Behind a robot's shoulder joint is a chamber with cable couplings. This part closes it and also holds the gland through which three cables enter.

- The gland sits on the shoulder axis, so that the cables only twist as the arm swings. It has an M32 thread 10 mm long, a 36 mm hexagon outside and a nut 7 mm thick inside.
- The chamber's opening is 120 mm across, in a flat seat of 141 mm diameter.
- The seat has six M3 threads, 6 mm deep, on a 130 mm circle about the axis. A rubber gasket lies on it.
- Cables loop close by, so nothing sharp or proud may face them.
- Dust and paint spray reach the outside.
- Fitters open it to change a cable. 200 a year.

The gland settles the thickness. Its thread is 10 mm long and the nut needs 7, so the plate may be 3 mm and still give the nut its full thread.

A flat disc of 5052 aluminium, laser cut and painted, carries the light twist of three cables and resists spray. It is 140 mm across, so it drops into the 141 mm seat with 0.5 mm of play all round and overlaps the opening by 10 mm for the gasket.

The gland's hole is 32.3 mm and exactly central, which keeps the cables on the shoulder's axis. The six M3 holes are countersunk. Flush heads can't chafe the loop outside, and the cones, about 1.7 mm deep, leave straight metal below. At 65 mm spacing the screws squeeze the gasket evenly enough for a plate this thick.

The rim's outside edge is rounded to 0.5 mm all the way round before the disc is painted. Laser cutting alone would leave it square and sharp, and the loop can rub on it. The rounding ends 1.1 mm short of the countersinks.

CAD program (FreeCAD, mm):

```python
"""Shoulder cover."""

import math
import FreeCAD as App
import Part
from FreeCAD import Vector

CLEARANCE = {3: 3.4, 4: 4.5, 5: 5.5, 6: 6.6, 8: 9, 10: 11, 12: 13.5}
COUNTERSINK = 2.24  # ISO 10642: head over thread diameter
HARNESS_GLAND_D = 32
GLAND_PLAY = 0.3


def circle(pcd, count, start=0):
    turns = [math.radians(start + 360 * k / count) for k in range(count)]
    return [(pcd / 2 * math.cos(t), pcd / 2 * math.sin(t)) for t in turns]


def countersunk(m, depth, above=2):
    """Cutter for a countersunk through hole, with the face at z = 0."""
    r = CLEARANCE[m] / 2
    wide = COUNTERSINK * m / 2
    outline = [
        (0, above),
        (wide + above, above),
        (r, r - wide),
        (r, -depth - above),
        (0, -depth - above),
        (0, above),
    ]
    section = Part.Face(Part.makePolygon([Vector(x, 0, z) for x, z in outline]))
    return section.revolve(Vector(0, 0, 0), Vector(0, 0, 1), 360)


COVER_T = 3
RIM_ROUND = 0.5  # on the outside edge, which the cables can rub on
COVER_D = 140
COVER_SPOTS = circle(130, 6, 30)
COVER_M = 3
COVER_HOLE = HARNESS_GLAND_D + GLAND_PLAY

plate = Part.makeCylinder(COVER_D / 2, COVER_T)
rim = [e for e in plate.Edges if abs(e.CenterOfMass.z - COVER_T) < 1e-6]
plate = plate.makeFillet(RIM_ROUND, rim)

plate = plate.cut(Part.makeCylinder(COVER_HOLE / 2, COVER_T + 2, Vector(0, 0, -1)))

screw = countersunk(COVER_M, COVER_T)
for x, y in COVER_SPOTS:
    plate = plate.cut(screw.translated(Vector(x, y, COVER_T)))

result = plate
Part.show(result)
```
